One side of an oil-filled worm gearbox needs closing, round a hollow shaft that turns at 47 rpm. The cover also carries one of that shaft's two bearings. Positions are measured outwards from the wheel's middle plane.

- Housing face at 17 mm with a 0.3 mm gasket on it; bore 50 mm, rim 66 mm across. Between the screws, four oil pockets 60 mm across break the bore. They leave four lands, about 5 to 9 mm wide, beside the screws.
- Four M4 threads in the housing, on 57 mm at 45 degrees, to be used 8 mm deep.
- Bearing 42 mm across, between 9 and 18 mm. A chain beyond the shaft's end and the gear's teeth together load it with up to 3.6 kN across the shaft.
- Lip seal 34 x 5 mm, air side at 24.5 mm.
- The shaft's end stands at 27.5 mm and must stay proud of the cover.
- A sheet guard is held by four M4 screws on 57 mm, in line with the gearbox's two axes.
- Dry halls with carton dust; 40,000 a year.

The chain's load comes in at the bearing, so I put the bearing's seat inside the 50 mm spigot, with 4 mm of wall round it. The load then passes into the four lands of the housing's bore and not through the screws. A shoulder 2 mm wide stops the bearing's outer ring.

All features point along one axis, which suits die casting in A380 with a two-part die. The bores and the joint face are turned afterwards.

Outside, the web is only 2.2 mm thick. The edge is 3.7 mm thick, and pads of the same height give the countersunk heads their depth. The middle boss tapers from 45 to 42 mm and ends at 26.5 mm, 1 mm short of the shaft's end.

The guard gets four lugs with blind M4 holes that take 4 mm of screw. A rib ties each lug to the boss.

The model, in build123d:

```python
"""Side cover."""

from math import cos, radians, sin, tan
from build123d import *

OUT_BEARING = (25, 42, 9, 30.3)
OUT_SEAL = (24, 34, 5)
SCREW = 4
SCREW_PITCH = 0.7
CLEAR_D = 4.5
SINK_D = 8
TAP_RUN_OUT, SEAL_LEDGE = 1.1, 1.2
SLIP = 0.03
END_PLAY = 0.03
STOCK, DRAFT, FILLET, BLEND, EDGE = 0.5, 2, 1, 0.6, 0.4
SLOPE, LEAD_IN = tan(radians(DRAFT)), EDGE / tan(radians(30))
SIDE = 17
COVER_FACE = 21
WEB_FACE = 19.5
LUG_FACE = 25.5
BOSS_FACE = 26.5
HUB_SHOULDER, SEAL_FACE, ABUTMENT_D = 9, 24.5, 38
GASKET_T = 0.3
JOINT = SIDE + GASKET_T
DRUM_D = 66
OPENING_D = 50
SCREW_CIRCLE = 57
CORNERS = (45, 135, 225, 315)  # degrees, as the housing's threads lie
LUG_THREAD = 4
COVER_BOSS_D, COVER_BOSS_ROOT_D, RIM_W, PAD_D, LUG_W, LUG_RIB = 42, 45, 2.3, 8.6, 8, 2.3


def polar(circle, angles):
    return [(circle / 2 * cos(radians(a)), circle / 2 * sin(radians(a))) for a in angles]


def turned(*points):
    """A solid about Z from (radius, z) corners; a third number rounds that corner."""
    with BuildPart() as part:
        with BuildSketch(Plane.XZ) as section:
            with BuildLine():
                Polyline([p[:2] for p in points], close=True)
            make_face()
            for r, z, radius in (p for p in points if len(p) > 2):
                fillet(section.vertices().sort_by_distance((r, z))[0], radius)
        revolve(axis=Axis.Z)
    return part.part


def core(*points):
    """The same, filled to the axis."""
    return turned((0, points[0][1]), *points, (0, points[-1][1]))


def level(part, z):
    """The flat faces at height z."""
    return part.faces().filter_by(Plane.XY).filter_by_position(Axis.Z, z - 0.01, z + 0.01)


def tapped_hole(thread):
    """M4, blind and flat-bottomed, down from z = 0, for a screw that goes in so far."""
    drill, tapped = (SCREW - SCREW_PITCH) / 2, thread + TAP_RUN_OUT
    return core((SCREW / 2, 0), (SCREW / 2, -tapped), (drill, -tapped), (drill, -tapped - TAP_RUN_OUT))


def mouth(d, z, way):
    """The 30 degree lead-in of a bore that runs from z in the direction way."""
    return [(d / 2 + EDGE, z), (d / 2, z + way * LEAD_IN)]


def spigot(d, z, tip):
    """A spigot from its tip back to the joint face at z."""
    r = (d - SLIP) / 2
    return [(r - EDGE, tip), (r, tip - EDGE if tip > z else tip + EDGE), (r, z)]


def seal_seat(seal, z, face, way):
    """A bore from z to the ledge that stops the seal with its air side at face."""
    _, d, width = seal
    return [*mouth(d, z, way), (d / 2, face + way * width), (d / 2 - SEAL_LEDGE, face + way * width)]


SIDE_SCREWS = polar(SCREW_CIRCLE, CORNERS)
SEAT_FLOOR = HUB_SHOULDER + OUT_BEARING[2] + END_PLAY
OUT_SEAL_SEAT = seal_seat(OUT_SEAL, BOSS_FACE, SEAL_FACE, -1)
OUT_LEDGE = OUT_SEAL_SEAT[-1]
COVER_BORE = [*mouth(OUT_BEARING[1], HUB_SHOULDER, 1), (OUT_BEARING[1] / 2, SEAT_FLOOR), (ABUTMENT_D / 2, SEAT_FLOOR),
              (ABUTMENT_D / 2 - EDGE, SEAT_FLOOR + EDGE), (OUT_LEDGE[0], SEAT_FLOOR + EDGE)]


def cast_seal_seat():
    """The seal's bore and ledge as cast, from the outside in."""
    bore, ledge, z = OUT_SEAL[1] / 2 - EDGE, OUT_LEDGE[0] - EDGE, OUT_LEDGE[1] + STOCK
    return [(bore, BOSS_FACE), (bore - SLOPE * (BOSS_FACE - z), z, BLEND), (ledge, z), (ledge - 0.2, SEAT_FLOOR - EDGE)]


def cast_spigot():
    """The inner side of the cover as cast, from the bearing's seat out to the rim."""
    tip, floor, seat = HUB_SHOULDER - STOCK, SEAT_FLOOR - EDGE, OUT_BEARING[1] / 2 - EDGE
    return [(seat - SLOPE * (floor - tip), floor, FILLET), (seat, tip), (OPENING_D / 2 + EDGE, tip),
            (OPENING_D / 2 + EDGE + SLOPE * (JOINT - HUB_SHOULDER), JOINT - STOCK, FILLET), (DRUM_D / 2 + STOCK, JOINT - STOCK)]


def cover_cut():
    """What the lathe takes from the cover: rim, joint face, spigot, and the seats of bearing and seal."""
    return core((DRUM_D, 0), (DRUM_D, BOSS_FACE), (DRUM_D / 2, BOSS_FACE), (DRUM_D / 2, JOINT), *spigot(OPENING_D, JOINT, HUB_SHOULDER)[::-1],
                *COVER_BORE, *OUT_SEAL_SEAT[::-1])


def raised(outline, top):
    """A drafted boss on the side cover's web, blended into it."""
    with BuildPart() as part:
        add(core((DRUM_D, WEB_FACE - STOCK), (DRUM_D, WEB_FACE)))
        extrude(Pos(SCREW_CIRCLE / 2, 0, WEB_FACE) * outline, top - WEB_FACE, taper=DRAFT)
        fillet(level(part, WEB_FACE)[0].inner_wires().edges(), BLEND)
        add(make_ring(COVER_BOSS_D - 2, DRUM_D - 0.2, BOSS_FACE), mode=Mode.INTERSECT)
    return part.part


def cast_side_cover():
    r = DRUM_D / 2
    with BuildSketch() as lug:  # takes a guard
        Circle(LUG_W / 2)
        Rectangle(LUG_W / 2 + 0.05, LUG_W, align=(Align.MIN, Align.CENTER))
    with BuildSketch() as rib:
        Rectangle(SCREW_CIRCLE / 4, LUG_RIB, align=(Align.MAX, Align.CENTER))
    with BuildPart() as part:
        add(turned(*cast_spigot(), (r + STOCK / 2, COVER_FACE), (r - RIM_W, COVER_FACE), (r - RIM_W - 0.2, WEB_FACE, FILLET),
                   (COVER_BOSS_ROOT_D / 2, WEB_FACE, FILLET), (COVER_BOSS_D / 2, BOSS_FACE, EDGE), *cast_seal_seat()))
        for feature in raised(lug.sketch, LUG_FACE), raised(rib.sketch, LUG_FACE - 1):
            with PolarLocations(0, 4):
                add(feature)
        with Locations(*SIDE_SCREWS):  # pads round the screws
            add(core((PAD_D / 2 + 0.1, WEB_FACE - STOCK), (PAD_D / 2, COVER_FACE)))
    return part.part


def make_ring(bore, outside, width):
    return turned((bore / 2, 0), (outside / 2, 0), (outside / 2, width), (bore / 2, width))


with BuildPart() as part:
    add(cast_side_cover())
    add(cover_cut(), mode=Mode.SUBTRACT)
    with Locations((0, 0, COVER_FACE)), Locations(*SIDE_SCREWS):
        CounterSinkHole(CLEAR_D / 2, SINK_D / 2, counter_sink_angle=90)
    with Locations((0, 0, LUG_FACE)), PolarLocations(SCREW_CIRCLE / 2, 4):
        add(tapped_hole(LUG_THREAD), mode=Mode.SUBTRACT)

result = part.part
```
